- The upright of a cabinet door's frame on the hinge side. The door measures 480 × 565 mm and weighs about 3.5 kg.
- Datum: the door's back plane and its hinge edge.
- Panel: 15 mm MDF, 444 × 529 mm, its back 4 mm in front of the datum. A tongue, 6 mm thick and 5 mm long, runs round it, flush with the panel's front.
- Woven cane, 3.5 mm thick, covers the panel's front and runs 4.25 mm past its edges. The cut ends must be hidden.
- Rails of the same section meet the stile at top and bottom.
- Two hinges lie on the back. Their 3 × 16 mm screws sit 8 mm from the edge, at 184 and 216 mm above and below mid-height.
- The open door clears a shelf if it is no thicker than 32 mm.
- 600 a year.

One strip has to hold the panel, trap the cane and take the hinge screws. Mahogany does all three, since its edges can be moulded and screws hold in it. The strip is routed to one section and mitred at 45° over its 565 mm length.

The section is 18 mm wide and 28 mm thick. A single groove, 9.7 mm wide and 5.5 mm deep, takes the tongue and the cane together, 6 plus 3.5 mm with 0.2 mm of play. That saves a separate border for the weave. The lip in front of it is 5.4 mm thick.

Hinge pilots are 2 mm wide and 16 mm deep, 8 mm from the outer edge. The groove's bottom lies 12.5 mm from that edge, so 3.5 mm of wood stays between them.

The outer front corner is rounded to 8 mm and the inner one to 4 mm.

CAD program (CadQuery, mm):

```python
"""Hinge stile."""

import cadquery as cq

POST_H = 570
WEAVE_T = 3.5
TONGUE_T = 6
GROOVE = 5.5
FIT = 0.2
DOOR_GAP = 2.5
DOOR_T = 28
FRAME = 18
OUTER_R = 8
INNER_R = 4
DOOR_H = POST_H - 2 * DOOR_GAP
PANEL_T, PANEL_Z = 15, 4  # set in from the frame's back
PANEL_FACE = PANEL_Z + PANEL_T
SLOT_Z, SLOT_W = PANEL_FACE + (WEAVE_T - TONGUE_T) / 2, TONGUE_T + WEAVE_T + FIT  # one groove takes tongue and weave
HINGE_Z = 200
LEAF_HOLE = 8
LEAF_PITCH = 32
BOTH = (1, -1)
HINGE_HOLES = [i * HINGE_Z + j * LEAF_PITCH / 2 for i in BOTH for j in BOTH]
PILOT_D, PILOT_DEPTH = 2, 16
STILE_PILOTS = [(x, LEAF_HOLE) for x in HINGE_HOLES]


def mitre(strip, length):
    """Mitres both ends of the strip; its outer edge lies on y = 0."""
    outline = [
        (-length / 2, 0),
        (length / 2, 0),
        (length / 2 - FRAME, FRAME),
        (-length / 2 + FRAME, FRAME),
    ]
    return strip.intersect(cq.Workplane("XY").polyline(outline).close().extrude(DOOR_T))


length = DOOR_H

strip = (
    cq.Workplane("XY")
    .box(length, FRAME, DOOR_T, centered=(True, False, False))
    .edges("|X and <Y and >Z")
    .fillet(OUTER_R)
    .edges("|X and >Y and >Z")
    .fillet(INNER_R)
)
groove = cq.Workplane("XY", origin=(0, FRAME, SLOT_Z)).box(length, 2 * GROOVE, SLOT_W)
pilots = cq.Workplane("XY").pushPoints(STILE_PILOTS).circle(PILOT_D / 2).extrude(PILOT_DEPTH)

result = mitre(strip.cut(groove), length).cut(pilots)
```
